Fingers and hair must not reach a rubber-tyred wheel that spins at 16,000 rpm beside a ball launcher's barrel, yet coaches want to see whether it turns.

Datum: the wheel's axis, with z = 0 on the face of the metal mount the guard is screwed to; x along the shot, y away from the barrel.
- Wheel: 60 mm across, from z = -3 to -19; its hub ends at z = -25. It can be set 0.5 mm either way along y.
- Barrel: 54 mm across, its axis parallel to x at y = -48.5, z = -11. The wheel reaches into it through a slot, so that side stays open.
- Mount: 3 mm thick, with 3.4 mm holes at (-36, -12) and (27, 27).
- A net's hoop passes close by: keep within 43 mm of the axis and above z = -32.

A returned ball may hit it at 30 m/s, 1.2 J. Quantity: 6,000 a year.

Clear and tough together mean polycarbonate, moulded as a cup 68 mm across and 29 mm deep with 2 mm walls.

Inside, it starts at 64 mm. After 1 degree of draft and the wheel's 0.5 mm of adjustment, at least 1.1 mm remains beside the tyre. The floor's inner face lies at z = -27, 2 mm beyond the hub.

The barrel itself closes most of the cup's open side. A flat cut that starts at y = -20.5 under the mount and leans 3 degrees away from the barrel towards the floor would leave a gap of about 1.6 mm at its nearest point, but of about 8 mm beside the cup's floor. ISO 13857 asks for 20 mm between a slot that wide and the danger, and the tyre runs only 10 mm behind it. So the floor and the lower wall are carried on towards the barrel and follow its curve 1 mm away, which takes the floor's inner edge from y = -19 to y = -25.5.

Above z = -12.5 the wall's ends leave the curve and lean 3 degrees away from the barrel, up to the mount. If they followed it further, they would overhang the floor and trap the core; with this lean the mould's halves shut on each other there without rubbing, and no slide is needed. The gap grows to 3.7 mm under the mount, or 3.9 with the 0.25 mm of slack in the screw holes. For a slot of up to 4 mm ISO 13857 asks for 2 mm, and the tyre is nowhere less than 3 mm behind it. Hair is thinner than any of these gaps, so a test with finger and hair must still follow.

Two bosses, 6.5 mm across and 10 long, stand outside the wall at the mount's holes, each tied to the cup by a short rib. Their 2.3 mm pilots take 2.9 mm tapping screws through the mount. They reach 41.4 mm from the axis, inside the 43 allowed.

The model, in CadQuery:

```python
"""Wheel guard."""

import math
import cadquery as cq

DRAFT = 1
RIB_DRAFT = 0.5
RIB = 2.2
SHUT_OFF = 3
BOSS = 6.5
PILOT = 2.3
WHEEL_D = 60
MOUNT_Z = 11
HEAD_EARS = [(-36, -12), (27, 27)]
BARREL_D = 54
BARREL_GAP = 1
WHEEL_X = 48.5  # from the barrel's axis to the wheel's


def barrel_room():
    """The barrel's room, seen along x: round below, and above with a side that leans away, so that the mould's core comes out."""
    r = BARREL_D / 2 + BARREL_GAP
    return (
        cq.Workplane("YZ", origin=(0, -WHEEL_X, -MOUNT_Z))
        .transformed(rotate=(0, 0, -SHUT_OFF))
        .moveTo(-r, -r)
        .lineTo(0, -r)
        .threePointArc((r * math.sqrt(0.5), -r * math.sqrt(0.5)), (r, 0))
        .lineTo(r, r)
        .lineTo(-r, r)
        .close()
        .extrude(WHEEL_D, both=True)
    )


wheel_room = (
    cq.Workplane("XY")
    .circle(WHEEL_D / 2 + 2)
    .extrude(-MOUNT_Z - 16, taper=DRAFT)
    .faces("<Z")
    .edges()
    .fillet(1.5)
)

guard = (
    cq.Workplane("XY")
    .circle(WHEEL_D / 2 + 4)
    .extrude(-MOUNT_Z - 18, taper=DRAFT)
    .cut(wheel_room)
    .cut(barrel_room())
)

for x, y in HEAD_EARS:
    rib = (
        cq.Workplane("XY")
        .transformed(offset=(0.93 * x, 0.93 * y, 0), rotate=(0, 0, math.degrees(math.atan2(y, x))))
        .rect(0.14 * math.hypot(x, y), RIB)
        .extrude(-10, taper=RIB_DRAFT)
    )
    boss = cq.Workplane("XY").center(x, y).circle(BOSS / 2).extrude(-10, taper=RIB_DRAFT)
    pilot = cq.Workplane("XY").center(x, y).circle(PILOT / 2).extrude(-10, taper=RIB_DRAFT)
    guard = guard.union(rib).union(boss).cut(pilot)

result = guard
```
